- Needed: a lid for the cable space in a robot's wrist, the part of the arm nearest the work, so it gets bumped.
- Measure from the centre of the casting's round end, at its rim; x points to the tool.
- Casting's outline: radius 55 mm, sides from 50 mm off the x axis at x = 23 to 48 at x = 63, end corners of radius 9.
- Below the lid, a cable clamp and plugs rise 20 mm above the rim.
- Five M3 stepped screws at (-49, 0), (0, ±49), (56, ±40): heads 6 mm across, shoulders 4 across and 4 long.
- Foam gasket in between, 1 mm when squeezed; its hole at (-49, 0) is open to the outside.
- Every gram here loads the whole arm.
- 600 a year; removed for each cable check.

Low weight, bumps and 600 pieces a year point to moulded ABS. The wall is 2.5 mm.

The clamp and plugs need 20 mm, so the dome rises 27 mm. With its wall taken off and the gasket's 1 mm added, 25.5 mm is free under the top. It rounds off toward the rim, which sheds knocks and lets the part leave the mould.

Each screw sits in a drafted notch 6.9 mm wide at its floor, open to the side, so a key reaches it from above. The floor is 3 mm thick and, with the gasket, matches the 4 mm shoulder: the screw seats on metal, and the plastic is held without being crushed.

I put the gate under the rim at the round end, outside the screw at x = -49. The gasket is open there, so the gate's stub touches nothing, and the solid floor round the screw presses the foam on its inner side. The rim needs no widening.

The model, in build123d:

```python
"""Wrist cover. z = 0 is its underside, which lies on the squeezed gasket, 1 mm above the casting's rim."""

import math
from types import SimpleNamespace as Sizes
from build123d import *

HAND = 155
COLLAR = Sizes(long=4, wall=2)  # each output flange is centred by a collar round the circular spline
SNAP_RING = Sizes(thick=1.5, wide=2.3, slot=1.6, deep=0.6)  # SB series; one on each side of the oil seal, as shoulders for the bearings
WAVE_WASHER = Sizes(play=0.2, fitted=1, modulus=206000)  # it preloads the two bearings against each other
SEAL_ROOM, HUB_EDGE = 0.5, 0.5  # end play of the oil seal between the snap rings; the hub's length past each bearing
ACTUATORS = {
    "Waist": Sizes(gear=45, ratio=120, od=190, long=56, ring=40, pcd=180, count=18, screw=(6, 65), out_d=156, out_pcd=140, out_m=8, clock=22.5,
                   flex=112, wave=16, gear_grams=6900, rated=360, peak=823, motor=115, stack=25, ends=6.5, gap_d=87, rotor=72, torque=4.3, amps=5,
                   shaft=45, bore=40, bearing=(58, 7), seal=7, hub=66, body=130, rim=196, flange=12, partition=8, brake=20, holding=5,
                   disc=34, duct=38, passage=35, plate=20, pilot=114, clip=6, post=20, clamp=(42, 0, 0), pin=(6, 24), out_pin=32,
                   washer=(0.55, 3.2, 5, 2), plug="Mega-Fit"),
    "Large": Sizes(gear=32, ratio=120, od=142, long=42, ring=30, pcd=132, count=12, screw=(5, 50), out_d=112, out_pcd=100, out_m=6, clock=22.5,
                   flex=80, wave=12, gear_grams=3000, rated=200, peak=353, motor=100, stack=15, ends=6, gap_d=75, rotor=62, torque=2.4, amps=3,
                   shaft=40, bore=35, bearing=(52, 7), seal=5, hub=58, body=112, rim=146, flange=8, partition=5, brake=17, holding=5,
                   disc=32, duct=33, passage=30, plate=6, pilot=60, clip=13, post=20, clamp=(38, 0, 0), pin=(5, 18), out_pin=18,
                   washer=(0.45, 3, 5, 2.05), plug="Mini-Fit"),
    "Medium": Sizes(gear=25, ratio=120, od=110, long=34, ring=24, pcd=102, count=12, screw=(4, 40), out_d=86, out_pcd=77, out_m=5, clock=0,
                    flex=61, wave=9, gear_grams=1300, rated=108, peak=167, motor=84, stack=13, ends=5.5, gap_d=63, rotor=51, torque=1.4, amps=1.9,
                    shaft=30, bore=26, bearing=(42, 7), seal=5, hub=48, body=94, rim=113, flange=6, partition=4, brake=15, holding=2.5,
                    disc=26, duct=24, passage=21, plate=5, pilot=47, clamp=None, pin=(4, 14), out_pin=14, washer=(0.4, 3, 4, 2.2), plug="Micro-Fit"),
    "Small": Sizes(gear=20, ratio=100, od=90, long=29, ring=20, pcd=84, count=12, screw=(3, 35), out_d=70, out_pcd=61.4, out_m=4, clock=0,
                   flex=49, wave=8, gear_grams=810, rated=46, peak=82, motor=68, stack=10, ends=4.5, gap_d=51, rotor=40, torque=0.7, amps=1.1,
                   shaft=25, bore=21, bearing=(32, 4), seal=4, hub=38, body=78, rim=92, flange=6, partition=3.5, brake=13, holding=1.2,
                   disc=22, duct=19.6, passage=17, plate=4, pilot=36, clamp=None, pin=(3, 12), out_pin=12, washer=(0.35, 1.8, 4, 1.85), plug="Micro-Fit"),
}
WAIST, LARGE, MEDIUM, SMALL = ACTUATORS.values()
FLANGE = Sizes(**vars(SMALL) | dict(ratio=50, long=19, ring=13, screw=(3, 25), wave=6, gear_grams=520, rated=24, peak=39))
BRAKE_FLANGE = 2.5
CAP_DEPTH = 13.5
CAP_PILOT = 2
DUCT = Sizes(flange=8, thick=2.5, fit=0.15, play=0.3, proud=0.5, mouth=2, tail=1, screw=(2.5, 6), countersink=5.6)
MOTOR_SOCKETS = {"Micro-Fit": Sizes(wide=8.4, high=17, crimp=8, amps=5), "Mini-Fit": Sizes(wide=11.6, high=24, crimp=12, amps=9),
                 "Mega-Fit": Sizes(wide=15, high=28, crimp=16, amps=20)}
for a in (*ACTUATORS.values(), FLANGE):
    a.stack_z = -a.partition - 1 - a.ends  # front of the stator's stack
    a.hub_z = a.stack_z - 2.8
    a.brake_z = a.stack_z - a.stack - a.ends - 1
    a.core_z = a.brake_z - a.brake  # rear of the brake's field core
    a.frame_z = a.core_z + CAP_PILOT + BRAKE_FLANGE
    a.rear_z = a.core_z - CAP_DEPTH
    a.bearing_z = a.hub_z + HUB_EDGE  # from here: bearing, wave washer, snap ring, oil seal, snap ring, bearing
    a.seal_z = a.bearing_z + a.bearing[1] + WAVE_WASHER.fitted + SNAP_RING.thick
    a.ring_z = a.seal_z + a.seal + SEAL_ROOM
    a.shoulder_z = a.ring_z + SNAP_RING.thick + a.bearing[1]
    a.wave_z = a.long - 1 - a.wave
    a.mouth_z = a.long + max(a.seal + 4, a.plate + 3)  # front of the output flange
    a.plate_d = a.out_d + 2 * COLLAR.wall  # the output flange's rim; its boss, the pilot, centres the next link
    a.socket_r, a.o_ring, a.spline_ring, a.grease_r = a.motor / 2 - 6.5, a.out_d + 5, a.flex + 3, a.flex / 2 - 1.5
    a.socket = MOTOR_SOCKETS[a.plug]
    a.motor_r, a.lead_r = (a.motor - a.socket.wide) / 2 - 2.3, a.motor / 2 - 4
LINKS = {
    1: Sizes(bend=LARGE, roll=LARGE, head=87, skirt=86, neck=70, flare=70, blend=40, length=106, corner=12, root=6,
             rim=72, crown=29.5, ridge=45, fall=0, screw=4, angles=(85, 150), spots=[(80, 63)],
             end=150, barrel=[(97, 0), (97, 60, 12), (106, 86, 8), (150, 86)], nose=None, hollow=None,
             floor=14, seat=113, pcd=LARGE.out_pcd, inner_seat=101, outer_seat=101, inner=(22.5, 67.5), outer=(-22.5, -67.5),
             inner_screw=(6, 30), outer_screw=(6, 30), cutter=16, spot_face=14, pad=None, plug=None,
             clamp=None, harness=[(100, 0, 20), (84, 0, 55)], swing=[]),
    2: Sizes(bend=LARGE, roll=MEDIUM, head=91, skirt=86, neck=66, flare=66, blend=70, length=134, corner=14, root=5, slope=8,
             rim=68, crown=33.5, ridge=35, fall=0, screw=4, angles=(52, 102, 154), spots=[(126, 50)],
             end=168, barrel=[(156, 0), (157, 60), (160, 67, 2), (168, 67)],
             nose=[(91, 34, 50), (92, 42, 56), (96, 52, 60), (104, 59, 62), (118, 62, 62.5), (159, 63, 63)],
             hollow=[(97, 32, 47), (98, 40, 52), (102, 49, 55), (110, 54, 56), (122, 56, 56), (156, 56, 56)],
             web=7, web_screw=(6, 25), sunk=0, pad=(149, 63), plug=(0, 32), clip=12, post=15, clamp=(35, 0, 0),
             harness=[(80, 0, 74), (102, 0, 30)], descent=(100, 55), pairs={"encoder": (80, -30, 72, 160)}, earth=(0, -39, 180)),
    3: Sizes(bend=MEDIUM, roll=MEDIUM, head=67, skirt=66, neck=49, flare=52, blend=60, length=136, corner=8, root=3,
             rim=57, crown=24.5, ridge=85, fall=4, screw=4, angles=(98, 153), spots=[(58, 43), (128, 44)],
             end=191, barrel=[(128, 0), (130, 52, 6), (145, 67, 12), (191, 67)],
             nose=[(89, 6, 24), (90, 13, 30), (96, 23, 35), (108, 34, 39), (120, 41, 42), (133, 43, 43)],
             hollow=[(96, 5, 20), (97, 11, 25), (102, 20, 30), (112, 29, 34), (122, 35, 36), (147, 37, 37)],
             floor=11, seat=142, pcd=106, inner_seat=131, outer_seat=136, inner=(60,), outer=(-20, -48, -76),
             inner_screw=(5, 20), outer_screw=(5, 16), cutter=8, spot_face=9.5, pad=(172, 67), plug=(160, 0),
             clip=11, post=20, boss=18, clamp=(84, -6, 55), harness=[(124, 8, 6), (103, 17, 30)], swing=[(66, -28, 54), (40, -35, 65), (14, -19, 70)]),
    4: Sizes(bend=MEDIUM, roll=SMALL, head=67, skirt=66, neck=48, flare=48, blend=60, length=141, corner=10, root=3, slope=0,
             rim=52, crown=29.5, ridge=32, fall=0.5, screw=4, angles=(50, 140), spots=[(133, 39)],
             end=199, barrel=[(188, 0), (189, 52), (192, 57, 2), (199, 57)],
             nose=[(90, 6, 44), (91, 12, 50), (96, 21, 53), (108, 33, 54), (126, 45, 54), (150, 52.5, 54), (170, 54, 54), (191, 54, 54)],
             hollow=[(97, 5, 41), (98, 10, 45), (103, 19, 48), (113, 29, 48), (128, 39, 48), (150, 46, 48), (170, 48, 48), (178, 48, 48)],
             web=6, web_screw=(5, 20), sunk=10, pad=(175, 54), plug=(0, 28), clip=10, post=8, clamp=(18, -26, -40),
             harness=[(48, -35, 64), (76, -18, 56), (94, 12, 42), (112, 16, 16), (128, 4, 2)], descent=(115, 40),
             pairs={"encoder": (92, -30, 44, 180)}, earth=(31, 13, 160)),
    5: Sizes(bend=SMALL, roll=SMALL, head=53, skirt=52, neck=35, flare=41, blend=45, length=121, corner=8, root=3,
             rim=52, crown=20, ridge=70, fall=0, screw=3, angles=(75, 180), spots=[(114, 34)],
             end=160, barrel=[(112, 0), (114, 47, 5), (123, 55.5, 8), (150, 55.5, 2), (152, 58, 2), (160, 58)],
             nose=[(60, 5, 12), (61, 11, 18), (66, 21, 24), (76, 26, 28), (92, 30, 33), (106, 32, 36), (117, 33, 37)],
             hollow=[(67, 4, 10), (68, 9, 15), (72, 16, 20), (80, 21, 24), (92, 24, 28), (106, 27, 31), (133, 28, 31)],
             floor=10, seat=128, pcd=90, inner_seat=116, outer_seat=118, inner=(60,), outer=(-20, -48, -76),
             inner_screw=(4, 20), outer_screw=(4, 16), cutter=6, spot_face=8, pad=(139, 55.5), plug=(142, 0),
             clip=10, post=15, boss=17, clamp=(72, -4, 45), harness=[(110, 7, 4), (91, 14, 26)], swing=[(54, -21, 47), (30, -29, 56), (9, -19, 62)]),
    6: Sizes(bend=SMALL, roll=SMALL, head=55, skirt=54, neck=50, flare=48, blend=40, length=63, corner=9, root=5, slope=0,
             rim=45, crown=27, ridge=16, fall=0, screw=3, angles=(90, 180), spots=[(56, 40)],
             end=116, barrel=[(101, 0), (102, 50), (106, 57, 2), (116, 57)],
             nose=[(56, 26, 44), (57, 35, 49), (61, 45, 52), (70, 52, 53), (82, 53, 53), (104, 53, 53)],
             hollow=[(61, 24, 36), (62, 32, 39), (67, 41, 40), (75, 46, 44), (84, 47, 47), (103, 47, 47)],
             web=5, web_screw=(4, 16), sunk=0, pad=(88, 53), plug=(0, 17), clip=9, post=8, clamp=(15, 20, 215),
             harness=[(34, 26, 56), (48, 17, 42), (55, 7, 24), (62, 2, 11)], descent=(48, 48),
             pairs={"encoder": (20, -17, 61, 20), "power": (20, -31, 55, 20)}, earth=(25, -11, 200)),
}
COVER_WALL, COVER_INSET, COVER_FLOOR, COVER_DRAFT = 2.5, 0.8, 3, 2
COVER_ROOT = COVER_WALL / 2  # the backs of the screws' notches run into the dome with this radius
GATE_RIM = 3.1
COVER_SCREWS = {4: Sizes(shoulder=5, head=7.5, thread=6), 3: Sizes(shoulder=4, head=6, thread=5)}
COVER_BUTTON = (44, 0.3)  # the round flat on the upper arm's large cover: across, and how far under the crown
DOME = [(0, 1), (0.15, 0.99), (0.33, 0.955), (0.53, 0.87), (0.72, 0.73), (0.86, 0.55), (0.95, 0.35), (0.988, 0.18), (1, 0.05)]  # height, width
ON_FLOOR = (Align.CENTER, Align.CENTER, Align.MIN)


def polar(radius, angle):
    return radius * math.cos(math.radians(angle)), radius * math.sin(math.radians(angle))


def both_sides(spots):
    """The spots and their mirror images across the x axis."""
    return [(x, side * y) for x, y in spots for side in (1, -1) if side > 0 or abs(y) > 0.01]


def top(z):
    return Plane.XY.offset(z)


def eased(rows, count):
    """Rows at even steps, on curves that pass through the given ones and never overshoot them."""
    steps = [math.hypot(b[0] - a[0], max(abs(v - u) for u, v in zip(a[1:], b[1:]))) for a, b in zip(rows, rows[1:])]
    rates = [[(v - u) / h for u, v in zip(a, b)] for a, b, h in zip(rows, rows[1:], steps)]
    slopes = [rates[0], *([2 * p * q / (p + q) if p * q > 0 else 0 for p, q in zip(a, b)] for a, b in zip(rates, rates[1:])), rates[-1]]
    out = []
    for i in range(count):
        s, k = i * sum(steps) / (count - 1), 0
        while k < len(steps) - 1 and s > steps[k]:
            s, k = s - steps[k], k + 1
        t, h = s / steps[k], steps[k]
        out.append([(1 + 2 * t) * (1 - t) ** 2 * a + t * (1 - t) ** 2 * h * p + t * t * (3 - 2 * t) * b + t * t * (t - 1) * h * q
                    for a, b, p, q in zip(rows[k], rows[k + 1], slopes[k], slopes[k + 1])])
    return out


def hoop(points):
    return Wire([Edge.make_spline(points, periodic=True, parameters=list(range(len(points) + 1)))])


def keyhole(k, inset=0):
    """The plan of a tub and its cover."""
    r, start = k.head - inset, math.sqrt(k.head ** 2 - k.neck ** 2)
    root = k.neck - (k.flare - k.neck) * start / (k.length - start) - inset
    with BuildSketch() as plan:
        Circle(r)
        Polygon((0, -root), (k.length - inset, inset - k.flare), (k.length - inset, k.flare - inset), (0, root), align=None)
        fillet(plan.vertices().group_by(Axis.X)[-1], max(k.corner - inset, 3))
        fillet(plan.vertices().filter_by(lambda v: abs(math.hypot(v.X, v.Y) - r) < 0.01 and abs(v.Y) > 1), k.blend + inset)
    return plan.sketch


def screw_circle(k):
    return k.head - k.screw - 3


def cover_screws(k):
    return both_sides([polar(screw_circle(k), angle) for angle in k.angles] + k.spots)


def end_face(x, way=1):
    """A face across the roll axis, its x toward the cover."""
    return Plane((x, 0, 0), x_dir=(0, 0, 1), z_dir=(way, 0, 0))


def dome(k, wall=0):
    """A cover's outside, or with a wall its inside: the tub's plan, drawn in toward a ridge as it rises."""
    rim, count = keyhole(k, COVER_INSET + wall).wire(), 72
    start = rim.param_at_point((k.length - COVER_INSET - wall, 0, 0))
    edge = [rim.position_at((start + i / count) % 1) for i in range(count)]
    hoops = []
    for z, r in eased([(-2, k.head + 0.2)] + [(h * k.crown, w * k.head) for h, w in DOME], 16):
        points = []
        for p in edge:
            along = max(p.X, 0) / k.length
            ridge = k.ridge * along * along * (3 - 2 * along)
            x = ridge + (p.X - ridge) * r / k.head
            points.append((x, p.Y * r / k.head, z / k.crown * (k.crown - wall - k.fall * x / k.ridge)))
        hoops.append(hoop(points))
    return Solid.make_loft(hoops)


def screw_wells(k, wall=0):
    """The notches that the screws sit in, open toward the rim; with a wall, their backs."""
    rim, radius, wells = keyhole(k).wire(), COVER_SCREWS[k.screw].head / 2 + 0.45 + wall, []
    for x, y in cover_screws(k):
        out = rim.closest_points((x, y, 0))[0] - Vector(x, y)
        with BuildPart() as well:
            with BuildSketch(Plane((x, y, -3 if wall else COVER_FLOOR), x_dir=out, z_dir=(0, 0, 1))):
                with Locations((6, 0)):
                    SlotCenterToCenter(12, 2 * radius)
            extrude(amount=k.crown + 4, taper=-COVER_DRAFT)
        wells.append(well.part)
    return wells


def cover_outside(n):
    k = LINKS[n]
    with BuildPart() as outside:
        add(dome(k))
        split(bisect_by=Plane.XY, keep=Keep.TOP)
        if n == 2:
            across, sunk = COVER_BUTTON
            with Locations((0, 0, k.crown - 3)):
                Cone(across / 2 + 3, across / 2 - 1, 4, align=ON_FLOOR)
            split(bisect_by=top(k.crown - sunk), keep=Keep.BOTTOM)
        add(screw_wells(k), mode=Mode.SUBTRACT)
        with Locations(*cover_screws(k)):
            Cylinder(COVER_SCREWS[k.screw].shoulder / 2 + 0.2, 2 * COVER_FLOOR + 1, mode=Mode.SUBTRACT)
    return outside.part


def gate_x(k):
    return COVER_INSET - k.head


def screw_at_gate(k):
    return 180 in k.angles


def cover_inside(n):
    k = LINKS[n]
    with BuildPart() as notched:
        add(dome(k, COVER_WALL))
        add(screw_wells(k, COVER_WALL - 0.7), mode=Mode.SUBTRACT)
    with BuildPart() as inside:
        add(notched.solids().sort_by(SortBy.VOLUME)[-1])
        *backs, vault = inside.faces().filter_by(lambda face: face.bounding_box().size.Z > COVER_FLOOR + 2).sort_by(SortBy.AREA)
        roots = [edge for edge in vault.edges() if any(edge in back.edges() for back in backs)]
        screws_in_corners = any(x >= k.length - k.corner for x, _ in k.spots)
        cornered = [edge for edge in roots if screws_in_corners and (edge @ 0.5).X > k.length - 2 * k.corner]
        fillet([edge for edge in roots if edge not in cornered], COVER_ROOT)
        if cornered:  # half the radius in the tub's corners, where more would make a lump that sinks
            fillet(cornered, COVER_ROOT / 2)
        if not screw_at_gate(k):
            split(bisect_by=end_face(gate_x(k) + GATE_RIM).rotated((0, COVER_DRAFT, 0)), keep=Keep.TOP)
    return inside.part


TOOL_FACE = HAND - LINKS[6].end - SMALL.flange  # above the seventh actuator's origin
FLANGE.mouth_z = TOOL_FACE - DUCT.thick - 0.5  # its duct lies sunk in the tool's face
n = 6

with BuildPart() as shell:
    add(cover_outside(n))
    add(cover_inside(n), mode=Mode.SUBTRACT)

result = shell.part
```
